Please design the lid that closes the open end of a robot's elbow, over a drive board and its wiring.

The casting offers a flat round seat, Ø96.4 and sunk 3 to 5 mm into its end, with a 92 mm opening. Take the seat as datum, height outward. Inside the opening, at −4.5 mm, two lugs, at least 8 mm thick, are tapped M3 right through on an 80 mm circle, opposite each other. The joint turns close behind them, so no screw may reach below −12.5 mm. Wiring stands up to 10 mm above the seat as far as 31 mm from the axis, and the motor's leads up to about 13 mm at 20 mm from it.

The elbow moves among people, who may bump into it or lean on it, so nothing sharp may stand out. It works in coolant mist and must keep splashes out. A technician takes the lid off from outside, though nothing on the casting gives a grip for prying. 400 a year.

The lid is round and sealed on its rim, so it is turned from 6061; 400 a year would not repay a casting tool. It is anodised black.

The wiring sets the height. The inside is hollowed to 14 mm above the seat in the middle and still has 13.6 mm at 20 mm radius and about 11 mm at 31 mm radius. With 2.5 mm of metal in the middle the lid stands 16.5 mm high, domed, with a rounded shoulder for people's sake. The dome's curve thins the metal to about 1.5 mm at 18 mm radius.

A 4 mm spigot of Ø91.9 centres it in the opening. A groove 2 mm wide leaves 1.2 mm to the bore for a 1.5 mm O-ring, which seals there and needs no clamping force. Two M3 screws are therefore enough. They are 20 mm long and end at −12 mm, clear of the joint. Their rounded heads sit in 6.2 mm counterbores on sealing washers; on the outer side, where the lid slopes away, they stand out by about 1 mm.

The screw holes are tapped M4 right through. An M3 screw passes freely, and two longer M4 screws push the lid off its O-ring against the lugs.

The part in build123d (millimetres):

```python
"""Elbow cover."""

import math
from build123d import *

class Sizes:
    """A named set of sizes."""

    def __init__(self, **sizes):
        vars(self).update(sizes)


PITCH = {2.5: 0.45, 3: 0.5, 4: 0.7, 5: 0.8, 6: 1, 10: 1.5}  # of each thread size
RELIEF = 2  # width of the O-ring groove
CORD_GROOVE = 1.2
ELBOW_COVER = Sizes(d=96, opening=92, edge=3.5, height=16.5, spigot=4, screws=80, head=7.5)
JACK = 4  # the lid's screw holes are tapped, so that two longer screws of this size push it out of the opening
FLIP = Rot(180, 0, 0)


def polar(radius, angle, z=0):
    return Vector(radius * math.cos(math.radians(angle)), radius * math.sin(math.radians(angle)), z)


def outline(*corners):
    """Half the section of a turned shape. A corner is (diameter, z); a third number is its chamfer or, if negative, its radius."""
    with BuildSketch(Plane.XZ) as section:
        with BuildLine():
            Polyline([(d / 2, z) for d, z, *_ in corners], close=True)
        make_face()
        for d, z, edge in (c for c in corners if len(c) == 3):
            corner = section.vertices().sort_by_distance((d / 2, z))[0]
            if edge > 0:
                chamfer(corner, edge)
            else:
                fillet(corner, -edge)
    return section.sketch


def turned(*corners):
    with BuildPart() as shape:
        revolve(outline(*corners), Axis.Z)
    return shape.part


def at_angles(angles, d, z, up=True):
    return [Pos(polar(d / 2, angle, z)) * (Pos() if up else FLIP) for angle in angles]


def circle_of(count, d, z, start=None, up=True):
    """Places on a bolt circle, half a step off x unless a start is given."""
    start = 180 / count if start is None else start
    return at_angles([start + k * 360 / count for k in range(count)], d, z, up)


def holes(places, d, depth, thread=0, pitch=0, sink=0, reamed=False, point=140):
    """A pattern of holes, each going down from its place. With a thread depth, d is the thread's size; sink is a countersink's diameter."""
    pitch = pitch or (PITCH[d] if thread else 0)
    return Sizes(places=places, d=d, drill=round(d - pitch, 2), depth=depth, thread=thread, pitch=pitch, sink=sink, reamed=reamed, point=point)


def drill(patterns):
    """Cuts patterns of holes from the piece that is being built."""
    for h in patterns:
        mouth = [(h.sink + 0.4, 0.2), (h.d, (h.d - h.sink) / 2)] if h.sink else [(h.d, 0.2)]
        tapped = [(h.d, -h.thread), (h.drill, -h.thread)] if 0 < h.thread < h.depth else []
        end = h.drill if tapped else h.d
        cutter = turned((0, 0.2), *mouth, *tapped, (end, -h.depth), (0, -h.depth - round(end / 2 / math.tan(math.radians(h.point / 2)), 3)))
        add([place * cutter for place in h.places], mode=Mode.SUBTRACT)


def sealed_spigot(d, length):
    """A spigot below z = 0 with a groove for an O-ring."""
    d, root, groove = d - 0.1, d - 2 * CORD_GROOVE, (RELIEF - length) / 2
    return [(d, -length, 0.3), (d, groove - RELIEF), (root, groove - RELIEF), (root, groove), (d, groove), (d, 0)]


def cover_holes(c):
    through = c.head + c.spigot + 2
    return [holes(circle_of(2, c.screws, c.height, 0), 6.2, c.height - c.head, point=180), holes(circle_of(2, c.screws, c.head, 0), JACK, through, thread=through)]


c = ELBOW_COVER

with BuildPart() as cover:
    revolve(outline((0, c.height - 2.5), (36, c.height - 2.5), (60, 11.6), (70, 9.5), (73, -c.spigot), *sealed_spigot(c.opening, c.spigot),
                    (c.d, 0), (c.d, c.edge), (77, 11, -6), (37, c.height, -120), (0, c.height)), Axis.Z)
    drill(cover_holes(c))

result = cover.part
```
